- The hand nut that pulls a vacuum oven's door onto its seal, without tools.
- Datum: its seat, 2 mm in front of the door's face, on the bolt's axis.
- Bolt: stainless, M10 x 1.5. When clamped, its tip is 36 mm in front of the seat.
- Washer: a stainless cup with a 2 mm floor lies between seat and door. Inside it is 20.4 mm across and 2.3 mm deep; its 0.8 mm lip is then rolled in to 18.8 mm. It must stay on the nut and let it turn.
- Arms: two opposite steel rods, 6 mm thick, carry 20 mm ball knobs at 35 mm radius. They are joined to this part for good.
- Obstacle: a window ring starts 31.5 mm from the bolt. It stands 14 mm above the door's face, and the knobs sweep over it.
- Load: 100 N on each knob, so 7 Nm and about 3.5 kN of pull.
- Handled with gloves, wiped with alcohol.
- Make 200 a year.

Brass C360 suits both joints: it runs on a stainless thread without galling, and it takes silver solder for the steel arms. The hub is turned from bar and nickel-plated after soldering.

Only the first 20 mm are tapped M10. Taking half the thread's cylinder, 3,500 / (0.5 x π x 10 x 20) is 11 MPa. Beyond that a 10.5 mm bore lets the bolt run on, and the hub's 38 mm length hides its tip.

The arms' cross hole lies 30 mm from the seat. The knobs then pass 30 + 2 - 10 = 22 mm above the door, 8 mm over the window ring. The hole is 6.1 mm, which leaves 0.05 mm round the rods for solder. With a 22 mm body the wall is 5.75 mm thick, so the rods can sit in it without reaching the bolt.

At the seat, a collar 20 mm across and 2 mm thick turns in the washer. Behind it a groove, 17 mm across and 2 mm wide, takes the washer's rolled lip.

CAD program (build123d, mm):

```python
"""Clamp hub."""

from build123d import *

M10 = (10, 1.5)
RELIEF = 2
EDGE = 0.5
HUB_D, HUB_L, HUB_BORE, HUB_TAP, ARM_AT = 22, 38, 10.5, 20, 30
COLLAR_D = 20
COLLAR_H = 2
HUB_NECK_D = 17
ARM_HOLE = 6.1


def rod(d, z0, z1, mode=Mode.ADD):
    with Locations((0, 0, (z0 + z1) / 2)):
        Cylinder(d / 2, abs(z1 - z0), mode=mode)


def bore(d, z0, z1):
    rod(d, z0, z1, Mode.SUBTRACT)


with BuildPart() as hub:
    rod(COLLAR_D, 0, COLLAR_H)
    rod(HUB_NECK_D, 0, HUB_L)
    rod(HUB_D, COLLAR_H + RELIEF, HUB_L)
    chamfer(hub.edges().sort_by(Axis.Z)[-1], 2 * EDGE)
    bore(M10[0], 0, HUB_TAP)
    bore(HUB_BORE, HUB_TAP, HUB_L)
    with Locations(Location((0, 0, ARM_AT), (90, 0, 0))):
        bore(ARM_HOLE, -HUB_D, HUB_D)

result = hub.part
```
